In a space camera a wheel of filters turns between the lens and the camera head. This housing encloses it, clamped between a flat bench and the head. Origin: the wheel's axis, on the bench face; sizes in mm.
- The wheel is 104 across and lies from 2.5 to 5.5 above the bench.
- Light passes at (36, 0), 25 across. The head's 25 mm pilot enters there, 5 deep.
- The head sits 16 above the bench. Four M4 screws at (±52, ±52) pass through to the bench, as does a 4 mm dowel at (30, 54).
- The stepper motor sits on the head's side: pilot 15, four M2 threads, 4 deep, on a 16 mm square.
- No stray light may reach the filters.
- Three a year.

The housing is a lid with a round pocket, and its two faces set the distance from bench to head. So it is milled from 6061-T6 in two set-ups, 16 mm thick and 124 mm square, and painted black against stray light.

The pocket is 108 mm across, 2 mm clear of the wheel, and 9 mm deep. That depth comes from the motor's screws: their 2 mm heads lie on its floor and reach down to 7 mm, 1.5 above the wheel. The 7 mm floor leaves an M2 × 10 screw 3 mm in the motor's thread.

At the thinnest place the pocket has 8 mm of wall, which keeps light out. The corners have room for the four M4 screws, in 4.5 mm holes.

The dowel hole is reamed in a jig. One dowel fixes a point but not the angle: the screws' play lets the light bore, and the camera head with it, shift by about 0.1 mm, so the camera must be calibrated after assembly.

The model, in OpenSCAD:

```openscad
// Filter housing. z = 0 lies on the bench; the line of sight is on +x.

$fn = 96;

SIGHT_D = 25;
HEAD_DOWEL = [30, 54];
HEAD_DOWEL_D = 4;
FILTER_R = 36;
FILTER_WHEEL_D = 104;
FILTER_BOX = 124;
FILTER_BOX_T = 16;
FILTER_BOX_R = 10;
FILTER_ROOM = 9;
FILTER_SCREW = 52;
NEMA8_HOLES = 16;
NEMA8_PILOT = 15;
CLEAR_M2 = 2.4;
CLEAR_M4 = 4.5;

eps = 0.01;

function corners_of(x, y) = [[x, y], [-x, y], [-x, -y], [x, -y]];

FILTER_SCREWS = corners_of(FILTER_SCREW, FILTER_SCREW);
NEMA8_SCREWS = corners_of(NEMA8_HOLES / 2, NEMA8_HOLES / 2);

// Holes of diameter d from z0 to z1, open at both ends.
module pierce(points, d, z0, z1) {
    for (p = points)
        translate([p[0], p[1], z0 - eps])
            cylinder(d = d, h = z1 - z0 + 2 * eps);
}

module housing() {
    difference() {
        linear_extrude(FILTER_BOX_T)
            offset(r = FILTER_BOX_R)
                square(FILTER_BOX - 2 * FILTER_BOX_R, center = true);

        // room for the filter wheel, open to the bench
        translate([0, 0, -eps])
            cylinder(d = FILTER_WHEEL_D + 4, h = FILTER_ROOM + eps, $fn = 192);

        pierce([[FILTER_R, 0]], SIGHT_D, 0, FILTER_BOX_T);
        pierce([[0, 0]], NEMA8_PILOT, 0, FILTER_BOX_T);
        pierce([HEAD_DOWEL], HEAD_DOWEL_D, 0, FILTER_BOX_T);
        pierce(FILTER_SCREWS, CLEAR_M4, 0, FILTER_BOX_T);
        pierce(NEMA8_SCREWS, CLEAR_M2, 0, FILTER_BOX_T);
    }
}

housing();
```
